- Base of a pressure cell: it holds the diaphragm's rim and brings gas under its middle.
- Datum: top face of the gas port, z = 0. The port's head is alumina, 7 across and 1 thick, with a 2 mm bore; it must be centred here.
- Diaphragm: alumina disc 18 across, underside at z = 2.04. A seal above it leaves 10 free; gas pushes it up against that seal.
- Allow 0.02 for solder glass at each joint, fired at 630 °C.
- A steel face lies below at z = -1.5, and a can of 19.4 bore surrounds the cell.
- Gas up to 4 bar absolute; helium-tight.
- Make 10,000 a year.

Alumina matches both neighbours through the firing. The plate has recesses only from above and below, so it can be dry pressed without undercuts, fired, and lapped on both faces.

It is 18 mm across, like the diaphragm, and 2.5 mm thick. A seat 7.2 mm wide and 0.5 mm deep centres the port with 0.1 mm per side. The underside then lies at z = -0.48, about 1 mm above the steel.

On top, a chamber 12 mm across and 0.4 mm deep spreads the gas. It is wider than the 10 mm free diameter, so the diaphragm's root is borne by the upper seal, in compression. A land 3 mm wide remains for the glass.

Between seat and chamber 1.6 mm is left. Taken as a simply supported plate, and doubled for the 2 mm hole, its stress at 4 bar is about 14 MPa.

The part in CadQuery (millimetres):

```python
"""Lower plate. Here z = 0 is its underside, which lies at z = -0.48 from the brief's datum."""

import cadquery as cq

PORT_D = 7
PORT_SUNK = 0.5
PORT_BORE = 2
CELL_D = 18
LOWER_T = 2.5
CHAMBER_D = 12
CHAMBER_H = 0.4
SEAT_PLAY = 0.2

plate = (
    cq.Workplane("XY")
    .circle(CELL_D / 2)
    .extrude(LOWER_T)
    .cut(cq.Workplane("XY").circle((PORT_D + SEAT_PLAY) / 2).extrude(PORT_SUNK))
    .faces(">Z")
    .workplane(origin=(0, 0, LOWER_T))
    .cboreHole(PORT_BORE, CHAMBER_D, CHAMBER_H)
)

result = plate
```
